- Job: carries a dental light under a chair's arm, and joins the vertical swivel housing below to a leaning spigot above. Two wires pass through it.
- Datum: the top face of the yoke's neck (40 mm across), on the swivel axis, heights upward. The neck turns; the post doesn't.
- Swivel housing: 37 mm across, from 11.3 to 35.3 mm, with a stop lug up to 39.3 mm. Two M4 threads at 23.3 mm, 60° either side of straight back. A 10 mm brake screw at the same height, straight back, is set with a key.
- The shaft with its nut, 24.3 mm over corners, reaches 51 mm.
- Spigot: its axis leans 30° forward and crosses the swivel axis at 40 mm. Its plug, 34 mm across and 14 mm long, ends 49 mm along that axis, with two M4 threads at mid-length, placed likewise.
- Load: 100 N sideways, 267 mm below the datum and 162 mm out.
- Wiped with disinfectant. 8,000 a year.

The post is a bent tube with an accurate seat at each end. I make it 44 mm across in aluminium A356, gravity die-cast round a sand core. The core follows the bend and leaves the passage narrower at the top than behind it, which a steel core couldn't be drawn out of.

The cast wall is 4.5 mm. The lower seat is bored to 37 mm, which leaves 3.5 mm of wall on the straight part and about 3 mm behind, where the bend begins. The upper seat is bored to 34 mm and 14 mm deep, and ends on a ledge that the plug stands on.

Strength is no issue: 100 N × 307 mm at the knee is 31 N·m, or about 7 MPa in a 44 by 37 mm tube.

Four countersunk M4 holes sit toward the back. An 11 mm hole lets the brake screw and its key through. The lower face stops 0.5 mm above the turning neck. Powder coat takes the wiping; the bores are masked.

The model, in FreeCAD:

```python
"""Post. z = 0 is its lower face, 0.5 mm above the top of the neck; +y points to the back.

neck_y, neck_boss_y, core_y and post_y are heights above the light's tilt axis, which lies 146 mm below the top of the neck.
"""

import math

import FreeCAD as App
import Part
from FreeCAD import Vector

neck_y = 146
neck_boss_y = 155
bush_flange = 1
stop_t = 3
stop_top = bush_flange + stop_t
collar_h = 1
end_play = 0.3
core_d, core_length = 37, 24
core_lug_h = stop_top
core_y = neck_boss_y + collar_h + end_play + bush_flange
brake_angle = 90
brake_clear_d = 11
post_d, post_y, post_lower, post_upper = 44, neck_y + 0.5, 39.5, 49
crank, knee_r = 30, 28
plug_d = 34
post_wall, plug_length = 4.5, 14
core_bore_depth = core_y + core_length + core_lug_h + 0.2 - post_y
post_screw_angles, countersink_d = (30, 150), 9.6
core_screw_z = core_y + core_length / 2 - post_y
knee = App.Placement(Vector(0, 0, post_lower), App.Rotation(Vector(1, 0, 0), crank))


def along(z):
    """A place on the z axis."""
    return App.Placement(Vector(0, 0, z), App.Rotation())


def radial(r, z, angle):
    """A place on a cylinder about z, with its own z pointing outward."""
    turn = App.Placement(Vector(0, 0, 0), App.Rotation(Vector(0, 0, 1), angle))
    return turn * App.Placement(Vector(r, 0, z), App.Rotation(Vector(0, 1, 0), 90))


def elbow(d, past=0):
    """A round bar along the post's cranked axis, running past both its ends."""
    lean = math.radians(crank)
    bend = knee_r * math.tan(lean / 2)

    def upper(length):
        return Vector(0, -length * math.sin(lean), post_lower + length * math.cos(lean))

    start = Vector(0, 0, -past)
    bend_start = Vector(0, 0, post_lower - bend)
    bend_middle = bend_start + Vector(
        0, -knee_r * (1 - math.cos(lean / 2)), knee_r * math.sin(lean / 2)
    )
    path = Part.Wire([
        Part.LineSegment(start, bend_start).toShape(),
        Part.Arc(bend_start, bend_middle, upper(bend)).toShape(),
        Part.LineSegment(upper(bend), upper(post_upper + past)).toShape(),
    ])
    profile = Part.Wire(Part.makeCircle(d / 2, start))
    return path.makePipeShell([profile], True, False)


def turned(points):
    """A solid turned about z from the (r, z) points of its half section."""
    corners = [Vector(r, 0, z) for r, z in points]
    outline = Part.makePolygon(corners + corners[:1])
    return Part.Face(outline).revolve(Vector(0, 0, 0), Vector(0, 0, 1), 360)


def post_room(past=0):
    """The cored room in the post, narrowed at the top to leave a seat for the spigot"""
    seat = turned([(plug_d / 2 - 1, 0), (post_d / 2, -10), (post_d / 2, 40), (plug_d / 2 - 1, 40)])
    seat.Placement = knee * along(post_upper - plug_length - 2)
    return elbow(post_d - 2 * post_wall, past).cut(seat)


def post_screws():
    """Mouths of the four countersinks at the back of the post"""
    return [
        place * radial(post_d / 2, z, a)
        for place, z in ((App.Placement(), core_screw_z), (knee, post_upper - plug_length / 2))
        for a in post_screw_angles
    ]


def post_casting():
    bar = elbow(post_d)
    rims = [e for f in bar.Faces if isinstance(f.Surface, Part.Plane) for e in f.Edges]
    return bar.makeFillet(0.8, rims).cut(post_room(1))


def bore(place, d, depth, past=1):
    """A round cutter going down from a place on the post, and standing past its surface."""
    cutter = Part.makeCylinder(d / 2, depth + past, Vector(0, 0, -depth))
    cutter.Placement = place
    return cutter


def screw_hole(place, d, head_d, depth, past=1):
    """A cutter for a screw hole with a 90 degree countersink, standing past the post's surface."""
    cutter = turned([
        (0, -depth),
        (d / 2, -depth),
        (d / 2, (d - head_d) / 2),
        (head_d / 2 + past, past),
        (0, past),
    ])
    cutter.Placement = place
    return cutter


post = post_casting().cut(Part.makeCylinder(core_d / 2, core_bore_depth))
post = post.cut(bore(knee * along(post_upper), plug_d, plug_length))
for screw in post_screws():
    post = post.cut(screw_hole(screw, 4.5, countersink_d, 7))
post = post.cut(bore(radial(post_d / 2, core_screw_z, brake_angle), brake_clear_d, 7))

result = post.removeSplitter()
Part.show(result)
```
